This plate heats two pairs of dies on a hand-held welder for plastic pipe. Datum: the control box's front, on the tool's axis; x to the tip, z up.

- Die bases lie 13 mm apart on both faces: 54 mm across at x = 90.5, 36 mm at x = 139.5. An M6 screw passes through each pair.
- Element: 600 W, 6.5 mm sheath, legs at z = ±13, turning round x = 139.5.
- 260 °C within 5 min on 10 % low mains, with 0.17 kg of dies.
- Removable from x = 43: bulb 4 × 34 mm at z = −5.5, fuse 6 × 20 mm at z = 4.5. Their keeper laps both mouths; its M3 screw enters the cup face 6.2 mm at x = 48, z = −1.
- Shields clamp both faces back from x = 47, with M4 screws at x = 40, z = ±30.
- Loads: 60 N on one face at the outer die; 150 N and 23.4 N m in the plate's plane at the shield screws.
- Tip: x = 161.5 at most.
- Wiped by hand while warm.
- 50,000 yearly.

Heat must pass from the sheath to both faces without an air gap, so A356 is gravity die cast round the element. The mould parts at mid-thickness, with 2° of draft; the faces are then milled.

The 13 mm thickness leaves 3.25 mm over the sheath. A 19.5 mm tip radius, concentric with the element's turn, leaves the same there and ends at x = 159. The blade narrows towards the smaller die.

Plate and dies weigh about 0.39 kg: 0.39 × 0.9 × 240 = 84 kJ, or 173 s at the 486 W of low mains, before losses.

The 4.1 and 6.1 mm pockets lie between the element's legs, 2.2 mm from the sheath. The keeper's thread sits midway between them.

Two ears reach back to x = 33 round the shield screws, while the root stops at x = 43 to leave the keeper room. The screws, 60 mm apart, each take 23.4 / 0.06 = 390 N from the moment. The one-sided push bends the plate at the shields' edge with 60 × 0.0925 = 5.6 N m, about 3 MPa.

Face rims are chamfered 0.3 mm for the wiping hand. The spigot face also has a shallow oval recess.

The part in build123d (millimetres):

```python
"""Heater plate, drawn lying flat: x is the tool's, y is the tool's z (up), and z runs from mid-thickness to the spigot face."""

from math import radians, sin, tan
from build123d import *

UP = (Align.CENTER, Align.CENTER, Align.MIN)
SIDES = (-1, 1)
FORE = (0, 90, 0)
EDGE_BREAK = 0.3  # on machined edges that a hand meets
M4_CLEAR = 4.5
PLATE_T, PLATE_H, PLATE_DRAFT = 13, 72, 2
TIP_R, TAPER, WAIST_R = 19.5, 16, 120
ROOT_X, EAR_X, EAR_Z, PLATE_R = 43, 33, 22, 2
PLATE_SCREW_X, PLATE_SCREW_Z = 40, 30  # M4 through both shields
STATIONS = {50: 90.5, 32: 139.5}  # pipe size: x of its die pair
DIE_HOLE = 6.6
OVAL_X, OVAL_L, OVAL_W, OVAL_DEPTH = 51, 22, 7.5, 0.5
ELEMENT_D, ELEMENT_Z = 6.5, 13
ELEMENT_END = 31
BULB_L = 34
BULB_HOLE = 4.1
BULB_Z = -5.5
FUSE_L = 20
FUSE_HOLE = 6.1
FUSE_Z = 4.5
KEEPER_X, KEEPER_Z, KEEPER_DEPTH, KEEPER_DRILL = 48, -1, 8, 10.5  # its M3 screw


def rounded_outline(corners):
    """Face from corners (x, y, radius)."""
    with BuildSketch() as outline:
        Polygon(*[c[:2] for c in corners], align=None)
        for x, y, r in corners:
            if r:
                fillet(outline.vertices().sort_by_distance((x, y, 0))[0], r)
    return outline.sketch


def make_element():
    """Sheath of the hairpin, which turns round the outer die screw."""
    with BuildPart() as element:
        with BuildLine():
            Line((ELEMENT_END, -ELEMENT_Z), (STATIONS[32], -ELEMENT_Z))
            CenterArc((STATIONS[32], 0), ELEMENT_Z, -90, 180)
            Line((STATIONS[32], ELEMENT_Z), (ELEMENT_END, ELEMENT_Z))
        with BuildSketch(Plane.YZ.offset(ELEMENT_END)):
            with Locations((-ELEMENT_Z, 0)):
                Circle(ELEMENT_D / 2)
        sweep()
    return element.part


def plate_outline():
    """The blade and its two ears, at the parting."""
    tip, taper = STATIONS[32], radians(TAPER)
    point = tip + TIP_R / sin(taper)
    waist = point - PLATE_H / 2 / tan(taper)
    half = [(ROOT_X, EAR_Z, PLATE_R), (EAR_X, EAR_Z, PLATE_R), (EAR_X, PLATE_H / 2, PLATE_R), (waist, PLATE_H / 2, WAIST_R)]
    return rounded_outline([*[(x, -y, r) for x, y, r in half], (point, 0, TIP_R), *half[::-1]])


def plate_casting(stock=0):
    """The plate as cast, parted on z = 0, with stock on both faces; the element's room is not yet taken out."""
    with BuildPart() as casting:
        with BuildSketch():
            add(plate_outline())
        extrude(amount=PLATE_T / 2 + stock, taper=PLATE_DRAFT)
        mirror(about=Plane.XY)
        with BuildSketch(Plane.XY.offset(PLATE_T / 2 - OVAL_DEPTH)):
            with Locations((OVAL_X, 0)):
                SlotOverall(OVAL_L, OVAL_W, rotation=90)
        extrude(amount=OVAL_DEPTH + stock, taper=-10, mode=Mode.SUBTRACT)
    return casting.part


with BuildPart() as plate:
    add(plate_casting())
    faces = plate.faces().sort_by(Axis.Z)
    chamfer(faces[0].outer_wire().edges() + faces[-1].outer_wire().edges(), EDGE_BREAK)
    add(make_element(), mode=Mode.SUBTRACT)
    with Locations(*[(x, 0) for x in STATIONS.values()]):
        Hole(DIE_HOLE / 2)
    with Locations(*[(PLATE_SCREW_X, s * PLATE_SCREW_Z) for s in SIDES]):
        Hole(M4_CLEAR / 2)
    for y, d, depth in ((BULB_Z, BULB_HOLE, BULB_L), (FUSE_Z, FUSE_HOLE, FUSE_L)):
        with Locations(Location((ROOT_X, y, 0), FORE)):
            Cylinder(d / 2, depth, align=UP, mode=Mode.SUBTRACT)
    with Locations((KEEPER_X, KEEPER_Z, -PLATE_T / 2)):  # M3
        Cylinder(1.5, KEEPER_DEPTH, align=UP, mode=Mode.SUBTRACT)
        Cylinder(1.25, KEEPER_DRILL, align=UP, mode=Mode.SUBTRACT)

result = plate.part
```
